This is the main deck of a racing quadcopter frame; 2,000 a year. Datum: centre of the motor pattern, x across, nose towards -y.

Four arms, 17 mm wide, lie against its underside and run to motors at (±104, ±80). Each motor pulls up with 14 N. M3 screws rise through the arms at (±6.25, ±4.7), (±15.25, ±15.25) and (±23, ±11) into tapped pieces on top. These reach 3.2 mm around each screw and have a round pilot below it, 4.7 mm across and 1.6 mm long, which must not touch the arm.

Standoffs 5 mm across, with M3 screws, stand at x = ±15, y = -84, -44, 38 and 70. A 1.5 mm camera plate, leaning back 17 degrees, puts an 8 mm tab through at (0, -81). Propellers sweep 76.2 mm around each motor. Used outdoors. We can't supply carbon laminate.

The plate is flat with many holes, so I drill and rout it from 2 mm glass and epoxy laminate. That thickness leaves 0.4 mm between the pilots and the arms, so the screws clamp the plate and not the pilots.

Most of the body is 33 mm wide. At the arms it spreads into wings 53.6 mm across. They cover the outer screws, with 1.4 mm of laminate outside each hole, and support each arm out to 32 mm from the centre, which shortens its free lever to 99 mm. Between front and rear wings the waist is still 39 mm wide, with rounded corners.

Pilot holes are 4.8 mm, for 0.1 mm of play. Standoff holes are 3.2 mm, in ears of 3.7 mm radius that leave 2.1 mm of wall. The tab slot is 2.4 mm wide, because the leaning plate takes up 1.5 / cos 17° + 2 tan 17° = 2.2 mm. Four wide slots and three small ones complete the plate.

CAD program (CadQuery, mm):

```python
"""Bottom plate."""

import cadquery as cq

CORNERS = [(1, 1), (-1, 1), (-1, -1), (1, -1)]
CLEAR_HOLE_D = 3.2
STACK_PITCH = 30.5  # standard 30.5 x 30.5 M3 flight controller stack
INNER_BOLT = (6.25, 4.7)
STACK_BOLT = (STACK_PITCH / 2, STACK_PITCH / 2)
OUTER_BOLT = (23, 11)
STANDOFF_X = 15
STANDOFF_YS = (-84, -44, 38, 70)
DECK_T = 2
DECK_W = 33  # between the ears
EAR_R, EAR_BLEND = 3.7, 2
DECK_TAIL_Y = 72
WINDOW_R = 2
WIDE_SLOT = (16, 7)
TAB_SLOT_L, TAB_SLOT_W, TAB_RELIEF_L, TAB_BLEND = 8.4, 2.4, 4.4, 0.4  # for a tab of the owner's 1.5 mm camera plate, which leans back 17 degrees
BOTTOM_NOSE_Y = -86
WING_ROOT_Y, WING_X, WING_YS, WAIST_X = 29, 26.8, (18, 8), 16
WING_R, WAIST_R = 3.5, 5
BOTTOM_TAB_Y = -81
BOTTOM_SLOT_YS = (-57, 35, 50, 65)
NOSE_SLOT, NOSE_SLOT_Y = (9, 3), -70.5
SIDE_SLOT, SIDE_SLOT_AT = (5, 2.2), (9.3, -68)
PILOT_HOLE_D = 4.8
STANDOFF_SPOTS = [(side * STANDOFF_X, y) for y in STANDOFF_YS for side in (-1, 1)]


def pair(point):
    """A point and its mirror image across the body."""
    return [point, (-point[0], point[1])]


def four(point):
    """A point and its mirror images in the other three corners of the frame."""
    return [(sx * point[0], sy * point[1]) for sx, sy in CORNERS]


def tab_slot(y):
    """The cutter for the crosswise slot for the camera plate, relieved at both ends."""
    relief_x = (TAB_SLOT_L - TAB_SLOT_W) / 2
    return (
        cq.Workplane("XY", origin=(0, y, 0))
        .rect(2 * relief_x, TAB_SLOT_W)
        .extrude(DECK_T)
        .pushPoints([(-relief_x, 0), (relief_x, 0)])
        .slot2D(TAB_RELIEF_L, TAB_SLOT_W, 90)
        .extrude(DECK_T)
        # the inner corners, where the reliefs meet the slot
        .edges("|Z")
        .filter(lambda e: abs(e.Center().x) < relief_x - 0.1)
        .fillet(TAB_BLEND)
    )


side = [(DECK_W / 2, -WING_ROOT_Y), (WING_X, -WING_YS[0]), (WING_X, -WING_YS[1])]
side = [(DECK_W / 2, BOTTOM_NOSE_Y), *side, (WAIST_X, 0), *[(x, -y) for x, y in reversed(side)], (DECK_W / 2, DECK_TAIL_Y)]
deck = (
    cq.Workplane("XY")
    .polyline([*side, *[(-x, y) for x, y in reversed(side)]])
    .close()
    .extrude(DECK_T)
    # wing roots and waist
    .edges("|Z")
    .filter(lambda e: abs(e.Center().x) < WING_X - 1 and abs(e.Center().y) < WING_ROOT_Y + 1)
    .fillet(WAIST_R)
    # wing tips
    .edges("|Z")
    .filter(lambda e: abs(e.Center().x) > WING_X - 0.01)
    .fillet(WING_R)
)

ears = cq.Workplane("XY").pushPoints(STANDOFF_SPOTS).circle(EAR_R).extrude(DECK_T)
plate = (
    deck.union(ears)
    # the corners between the ears and the deck
    .edges("|Z")
    .filter(lambda e: abs(e.Center().x) < DECK_W / 2 + 0.1 and abs(e.Center().y) > WING_ROOT_Y + EAR_R)
    .fillet(EAR_BLEND)
)

windows = (
    cq.Workplane("XY")
    .pushPoints([(0, y) for y in BOTTOM_SLOT_YS])
    .rect(*WIDE_SLOT)
    .extrude(DECK_T)
    .edges("|Z")
    .fillet(WINDOW_R)
)
nose_slot = cq.Workplane("XY").center(0, NOSE_SLOT_Y).slot2D(*NOSE_SLOT, 90).extrude(DECK_T)
side_slots = cq.Workplane("XY").pushPoints(pair(SIDE_SLOT_AT)).slot2D(*SIDE_SLOT).extrude(DECK_T)
plate = plate.cut(windows).cut(nose_slot).cut(side_slots).cut(tab_slot(BOTTOM_TAB_Y))

result = (
    plate.faces(">Z")
    .workplane(origin=(0, 0, 0))
    .pushPoints([*four(INNER_BOLT), *four(STACK_BOLT), *four(OUTER_BOLT)])
    .hole(PILOT_HOLE_D)
    .faces(">Z")
    .workplane(origin=(0, 0, 0))
    .pushPoints(STANDOFF_SPOTS)
    .hole(CLEAR_HOLE_D)
)
```
